This part closes the top of a lift cylinder's barrel (65 mm outside, 55 mm bore) and holds its screwed gland, at jolts of 165 bar and with the ram driven against the gland at the end of its stroke. Measured up from the barrel's end, the gland's 55 mm spigot has its O-ring at 8 to 12 mm, its M60 x 2 thread at 28 to 43 mm and its flange seat at 47 mm, and air must be let out just under the O-ring; a mast collar with a 72 mm hole surrounds the cylinder from 23 to 8 mm below the barrel's end, and the cylinder is lowered through it. A 24 mm hexagon nut stands 52 mm from the cylinder's axis, above the collar; 120 sleeves are needed a year.

The sleeve has to be welded to the barrel, pass the collar and still leave wall round an M60 thread. I turn it from S355 tube, which welds well to the barrel.

A 65.4 mm socket takes the last 30 mm of barrel, and the pressure weld lies at its lower rim. There the neck is only 71 mm across, so neck and weld pass the 72 mm hole. Above the collar it grows to 75 mm, which still clears the nut's corners.

Oil gets past the barrel's end into the socket, down to the weld. With the ram on its stop, 165 bar on the 65.4 mm socket so pulls with 55 kN; the neck's 600 mm² sees 92 MPa. Its 2.8 mm wall also sees 201 MPa of hoop stress, against the 355 MPa at which S355 yields. The 10 mm wall above it sees 55 MPa of hoop stress at its bore.

Under the thread a relief and a cone from 57 to 55 mm lead the O-ring into its bore. An M5 thread with a 2 mm way opens 5 mm above the barrel, just under the ring, for a bleed nipple.

The model, in FreeCAD:

```python
"""Head sleeve. z = 0 is its lower rim, 30 mm below the barrel's end; BARREL_Z, SLEEVE_Z and BLEED_Z are heights above the floor."""

import FreeCAD as App
import Part
from FreeCAD import Vector

WELD_PLAY = 0.4  # a cut hole round a welded spigot
PITCH = {3: 0.5, 4: 0.7, 5: 0.8, 6: 1, 8: 1.25, 10: 1.5, 12: 1.75, 16: 2}
TAP_DRILL = {3: 2.5, 4: 3.3, 5: 4.2, 6: 5, 8: 6.8, 10: 8.5, 12: 10.2, 16: 14}
BARREL_D, BARREL_T, BARREL_Z = 65, 5, (120, 1458)
BORE = BARREL_D - 2 * BARREL_T
SLEEVE_Z = (1428, 1505)
SLEEVE_D = 75
GLAND_THREAD = (60, 2)
SLEEVE_NECK = (71, 25)
BLEED_Z = 1463
X, Z = Vector(1, 0, 0), Vector(0, 0, 1)
OVERRUN = 1  # holes start this far outside the surface


def broken(profile):
    """A turned profile (diameter, z) or (diameter, z, chamfer) as corners in the XZ plane."""
    at, out = [Vector(p[0] / 2, 0, p[1]) for p in profile], []
    for p, a, b, c in zip(profile, at[-1:] + at, at, at[1:] + at[:1]):
        out += [b + (q - b).normalize() * p[2] for q in (a, c)] if len(p) > 2 else [b]
    return out


def section(profile):
    """The half section that is revolved about z."""
    points = broken(profile)
    return Part.Face(Part.makePolygon(points + points[:1]))


def hole(shape, point, way, d, deep):
    return shape.cut(Part.makeCylinder(d / 2, deep + OVERRUN, point - way * OVERRUN, way))


def drilled(shape, point, way, d, deep):
    """A blind hole that ends in the drill's point."""
    shape = hole(shape, point, way, d, deep)
    return shape.cut(Part.makeCone(d / 2, 0, 0.3 * d, point + way * deep, way))


def tapped(shape, point, way, d, deep):
    """A blind thread, drilled two pitches deeper."""
    shape = hole(shape, point, way, d, deep)
    return drilled(shape, point, way, TAP_DRILL[d], deep + 2 * PITCH[d])


SLEEVE_L = SLEEVE_Z[1] - SLEEVE_Z[0]
SLEEVE_SOCKET = BARREL_Z[1] - SLEEVE_Z[0]
SLEEVE_THREAD_Z = (SLEEVE_L - 20, SLEEVE_L)
HEAD_SLEEVE = [(BARREL_D + WELD_PLAY, 0), (SLEEVE_NECK[0], 0, 0.5), SLEEVE_NECK, (SLEEVE_D, SLEEVE_NECK[1], 1), (SLEEVE_D, SLEEVE_L, 1), (GLAND_THREAD[0], SLEEVE_L), (GLAND_THREAD[0], SLEEVE_THREAD_Z[0]), (GLAND_THREAD[0] + 1, SLEEVE_THREAD_Z[0]), (GLAND_THREAD[0] + 1, SLEEVE_THREAD_Z[0] - 5),
               (BORE + 2, SLEEVE_THREAD_Z[0] - 5), (BORE, SLEEVE_THREAD_Z[0] - 8), (BORE, SLEEVE_SOCKET), (BARREL_D + WELD_PLAY, SLEEVE_SOCKET)]
BLEED, BLEED_THREAD, BLEED_WAY, BLEED_DEEP = Vector(SLEEVE_D / 2, 0, BLEED_Z - SLEEVE_Z[0]), 6, 2, 12

part = section(HEAD_SLEEVE).revolve(Vector(0, 0, 0), Z, 360)
part = tapped(part, BLEED, -X, 5, BLEED_THREAD)
part = hole(part, BLEED, -X, BLEED_WAY, BLEED_DEEP)

result = part
Part.show(result)
```
